- Each hand of a toy robot is a clear dome that must throw many sharp coloured spots on walls and ceiling. 400,000 a year.
- Datum: on the cuff's axis, 0.4 mm below its rim; z runs up into the arm, the dome hangs below.
- The cuff is made in two halves that close round the dome. Its mouth is 34 mm across.
- Behind the mouth a groove 36.6 mm in diameter runs from z 1.45 to 2.85, with flats 34.8 mm apart.
- Red, green and blue lamps sit side by side near the axis, at z 4.2.
- As the robot dances, the arm swings from 8.5° to 37.5° forward of straight down.
- A forced arm puts about 8 N on the tip, and the toy will be dropped on hard floors. No splinters are allowed.

Spots need lenses, and a plain faceted cap would only glow. So each flat facet gets a convex lenslet on its inner side, with the lamps at its focus. For a flat-backed lens the radius is (n − 1) times the focal length. At the pole the lenslet's top lies 12.3 mm from the lamps, so with n = 1.585 its radius is 7.2 mm. The lamps sit slightly apart, so each facet throws one spot for each colour: 31 facets make 93.

These spots reach the walls but, until the arm is set higher, miss the ceiling. The outermost beams leave 70° from the dome's axis, so with the arm at 37.5° they rise only about 17° above level, and would meet a 2.4 m ceiling 8 m away. The arm's designer is therefore asked to set it 33° further forward on the lever that swings it, and the body's designer to move the arm's stops as far. The swing then runs from 41.5° to 70.5°, and at its peak the beams rise at nearly 50° and meet that ceiling about 2 m away. The dome keeps its shape, as its facets lie all round the axis.

Polycarbonate has that index, stays clear and survives drops without splintering. The shell is at least 1.2 mm thick between lenslets and 2.6 mm at their middles. Facets are polished into one half of the mould and lenslets into the other.

A flange 36.4 mm across and 1.3 mm thick lies in the cuff's groove and is trapped when the cuff closes. Its flats, 34.6 mm apart, stop the dome from turning. The hanging skirt tapers by 8°, which helps it out of the mould.

CAD program (CadQuery, mm):

```python
"""Dome. A cap of flat five- and six-sided facets. Behind each lies a convex lenslet with the lamps at its focus, which throws one spot a lamp."""

import math
import cadquery as cq


def sin(degrees):
    return math.sin(math.radians(degrees))


def cos(degrees):
    return math.cos(math.radians(degrees))


def tan(degrees):
    return math.tan(math.radians(degrees))


RIB = 1.2
DOME_R, DOME_DROP, DOME_FLANGE = 16.8, 11, (18.2, 1.5, 2.8)
DOME_FLATS = 34.6  # across the flange, to clock it
FACETS = [(0, 1, 0), (22, 6, 0), (39, 6, 30), (44, 6, 0), (61, 12, 15)]  # degrees from the pole, count, start
LENS_T, LAMP_H, REFRACTION = 2.6, 0.8, 1.585  # a lenslet at its middle; a lamp above its board; polycarbonate
HAND_BOARD_H = 5

r, low, high = DOME_FLANGE
ball = (DOME_R ** 2 + (DOME_DROP + low) ** 2) / (2 * (DOME_DROP + low))
centre, lamp, facet = cq.Vector(0, 0, ball - DOME_DROP), cq.Vector(0, 0, HAND_BOARD_H - LAMP_H), ball - 0.3
ways = [
    cq.Vector(sin(polar) * cos(turn), sin(polar) * sin(turn), -cos(polar))
    for polar, count, start in FACETS
    for turn in (start + 360 * k / count for k in range(count))
]

height = DOME_DROP + 1 + low + 0.2
cone = cq.Solid.makeCone(
    DOME_R - height * tan(8), DOME_R, height, cq.Vector(0, 0, -DOME_DROP - 1), cq.Vector(0, 0, 1)
)
# the cone's seam is turned away from the corners of the facets
cap = cq.Workplane(obj=cone).rotate((0, 0, 0), (0, 0, 1), 40)
room = cq.Workplane("XY", origin=centre.toTuple()).sphere(facet - RIB)
for out in ways:
    outside = cq.Workplane(cq.Plane(origin=centre + out * facet, normal=out)).box(
        80, 80, 20, centered=(True, True, False)
    )
    cap = cap.cut(outside)
    vertex = centre + out * (facet - LENS_T)
    lens = (REFRACTION - 1) * (vertex - lamp).Length
    lens_plane = cq.Plane(origin=vertex + out * lens, xDir=out, normal=out.cross(cq.Vector(1, 3, 0)))
    room = room.cut(cq.Workplane(lens_plane).sphere(lens))

flange = (
    cq.Workplane("XY", origin=(0, 0, low))
    .circle(r)
    .extrude(high - low)
    .intersect(cq.Workplane("XY").box(DOME_FLATS, 2 * r + 2, 2 * high + 2))
)

result = cap.union(flange).cut(room)
```
